A gripper's mounting plate has to stand 142.3 mm ahead of a robot's tool face, square to it and at a fixed angle. This part joins the two.

Positions are angles round the tool axis; the holes in the two faces are all 50 mm out.
- Tool face to ISO 9409-1-100-6-M8: Ø125, recess Ø63 × 6 mm, six M8 threads from 0° every 60°, 8 mm dowel at 90°
- Gripper plate: recess Ø63 × 3.5 mm, M8 screws at 30°, 150°, 210° and 330°, 6 mm dowel at 270°
- A hose clip needs an M6 thread in the side at 90°, 80 mm ahead of the tool face
- Load: 60 kg, centred 150 mm ahead of the tool face and 180 mm aside
- The robot's screws must be reachable with this part in place
- Indoor, oily air; 1,500 a year

Two round faces on one axis suggest a flanged tube. I turn it from thick 6061 tube with a Ø50 bore, which saves drilling out the core and keeps the payload free for panels.

Both flanges are Ø125 × 12 mm, with Ø62.96 spigots for the recesses. The neck is Ø84: an M8 head reaches in to 43.5 mm from the axis, so it clears the neck by 1.5 mm. With 17 mm of wall the neck is far stronger than needed. The payload's centre is at most √(150² + 180²) = 234 mm away, so it bends the neck with 138 N m: 138,000 / 50,900 = 3 MPa. What counts is that it hardly gives.

The robot's six screws sit behind the front flange, so that has six 14 mm holes in line with them, through which screws and driver pass. The gripper's four threads and both dowel holes fit into the gaps between. The dowel holes are round, so their distance from the spigot's axis may differ from that in the mating piece by 0.02 mm at most, half the spigots' 0.04 mm of play. The clip's M6 goes into the neck's thick wall.

The part in FreeCAD (millimetres):

```python
"""Adapter. The tool axis is x, with the robot's tool face at x = 170 and the gripper ahead of it; angles run from +y toward +z."""

import math
import FreeCAD as App
import Part
from FreeCAD import Vector

TAP_DRILL = {3: 2.5, 4: 3.3, 5: 4.2, 6: 5, 8: 6.8, 10: 8.5, 12: 10.2, 14: 12, 16: 14.5, 20: 17.5}
CLEAR = {3: 3.4, 4: 4.5, 5: 5.5, 6: 6.6, 8: 9, 10: 11, 12: 13.5, 14: 15.5}


def polar(r, angle):
    return r * math.cos(math.radians(angle)), r * math.sin(math.radians(angle))


def circle_of(r, count):
    return [polar(r, k * 360 / count) for k in range(count)]


HAND = 170
PLAY = 0.04  # off the diameter of a spigot
FLANGE_D, FLANGE_SEAT_D = 125, 63
FLANGE_SPOTS = circle_of(50, 6)
PROFILE = 30
RAIL_X = 340
RAIL_BACK = RAIL_X - PROFILE / 2
TOOL_PLATE_T = 12.7
ADAPTER_END, ADAPTER_NECK, ADAPTER_FLANGE = RAIL_BACK - TOOL_PLATE_T, 84, 12


def along(axis, way=1):
    return Vector(*(way * (axis == name) for name in "xyz"))


def spun(profile, axis="z", way=1):
    """Revolves (radius, level) points about the axis."""
    direction = along(axis, way)
    seam = Vector(0, 0.6, 0.8) if axis == "x" else Vector(0.6, 0.8, 0)
    points = [seam * radius + direction * level for radius, level in profile]
    face = Part.Face(Part.makePolygon(points + points[:1]))
    return face.revolve(Vector(0, 0, 0), direction, 360)


def drill(axis, face, way, spots, d, depth, thread=0, ream=False, point=140):
    """Drilled, tapped and reamed holes, each with its drill point."""
    if thread:
        r = TAP_DRILL[d] / 2
    elif ream:
        r = (d - 0.2) / 2
    else:
        r = d / 2
    full = thread or depth - 1
    wide = [(d / 2, 0), (d / 2, full), (r, full)] if thread or ream else [(r, 0)]
    tip = depth + r / math.tan(math.radians(point / 2))
    bit = spun([(0, 0), *wide, (r, depth), (0, tip)], axis, way)
    return [bit.translated(Vector(face, u, v) if axis == "x" else Vector(u, v, face)) for u, v in spots]


SPIGOT_R = (FLANGE_SEAT_D - PLAY) / 2
ADAPTER_PROFILE = [
    (25, HAND - 5),
    (SPIGOT_R - 0.5, HAND - 5),
    (SPIGOT_R, HAND - 4.5),
    (SPIGOT_R, HAND),
    (FLANGE_D / 2, HAND),
    (FLANGE_D / 2, HAND + ADAPTER_FLANGE),
    (ADAPTER_NECK / 2, HAND + ADAPTER_FLANGE),
    (ADAPTER_NECK / 2, ADAPTER_END - ADAPTER_FLANGE),
    (FLANGE_D / 2, ADAPTER_END - ADAPTER_FLANGE),
    (FLANGE_D / 2, ADAPTER_END),
    (SPIGOT_R, ADAPTER_END),
    (SPIGOT_R, ADAPTER_END + 2.5),
    (SPIGOT_R - 0.5, ADAPTER_END + 3),
    (25, ADAPTER_END + 3),
]

FLANGE_HOLES = drill("x", HAND, 1, FLANGE_SPOTS, CLEAR[8], 13)
FLANGE_PIN = drill("x", HAND, 1, [(0, 50)], 8, 14, ream=True)
TOOL_PLATE_HOLES = drill("x", ADAPTER_END, -1, [polar(50, a) for a in (30, 150, 210, 330)], 8, 18, thread=15)
TOOL_PLATE_PIN = drill("x", ADAPTER_END, -1, [(0, -50)], 6, 8, ream=True)
ADAPTER_HOLES = FLANGE_HOLES + FLANGE_PIN + TOOL_PLATE_HOLES + TOOL_PLATE_PIN
DRIVER_HOLES = drill("x", ADAPTER_END, -1, FLANGE_SPOTS, 14, ADAPTER_FLANGE + 1)  # the flange's screws and their driver pass here
POST_HOLE = drill("z", ADAPTER_NECK / 2, -1, [(250, 0)], 6, 23, thread=20)

adapter = spun(ADAPTER_PROFILE, "x")
adapter = adapter.cut(ADAPTER_HOLES + DRIVER_HOLES + POST_HOLE)

result = adapter
Part.show(result)
```
